A 400 W servo motor drives a robot's shoulder through a toothed belt. It needs a mount that also lets the belt be tightened. 1,500 a year.

With the motor's axis as datum:
- The motor face is 60 mm square, with a 50 mm pilot 2 mm high and four M4 threads on a 70 mm circle at 45°, 135° and so on.
- The casting has a round recess 93 mm across, with a 64 mm square window for the motor's body. Four M4 threads lie on a 76 mm circle at 0°, 90°, 180° and 270°.
- The belt runs along a line 37° below the 0° direction. The motor must shift 2.4 mm along that line.
- Peak belt pull is about 200 N, plus the pre-tension: the motor's peak torque of 3.8 N m on a 24-tooth pulley of 19.1 mm pitch radius.

The recess is round, so the plate is a disc. At 89 mm it has 2 mm of room all round, which covers 1.2 mm of travel each way.

The motor's pilot drops into a 50.3 mm hole, and its four screws take plain 4.5 mm holes. The four casting screws go through slots of the same width, 2.4 mm longer than a hole. The plate slides flat on the recess's floor, which keeps the pulley square to the belt. All four slots point along the belt at −37°, so the motor moves straight. They fall midway between the motor's screws, which leaves solid metal between the holes.

I use 4 mm mild steel. It stays flat under the screws and is much thicker than the motor's 2 mm pilot.

Every feature is a through cut, so one laser pass makes the plate. It is then tumbled and zinc plated.

The part in CadQuery (millimetres):

```python
"""J2 motor plate."""

import cadquery as cq

CLEAR = {3: 3.4, 4: 4.5, 5: 5.5}

BELT_WAY = {"J2": -37}  # from each axis to its motor
FRAME_60 = dict(pilot=50, circle=70, screw=4)
J2_PLATE = dict(d=89, thick=4, screws=76)
TENSION = 2.4  # how far a motor plate slides in its slots
thick = J2_PLATE["thick"]
motor = FRAME_60
way = BELT_WAY["J2"]
start = 45

plate = (
    cq.Workplane("XY")
    .circle(J2_PLATE["d"] / 2)
    .circle(motor["pilot"] / 2 + 0.15)
    .polarArray(motor["circle"] / 2, start, 360, 4)
    .circle(CLEAR[motor["screw"]] / 2)
    .polarArray(J2_PLATE["screws"] / 2, 0, 360, 4, rotate=False)
    .slot2D(TENSION + CLEAR[4], CLEAR[4], way)
    .extrude(thick)
)

result = plate
```
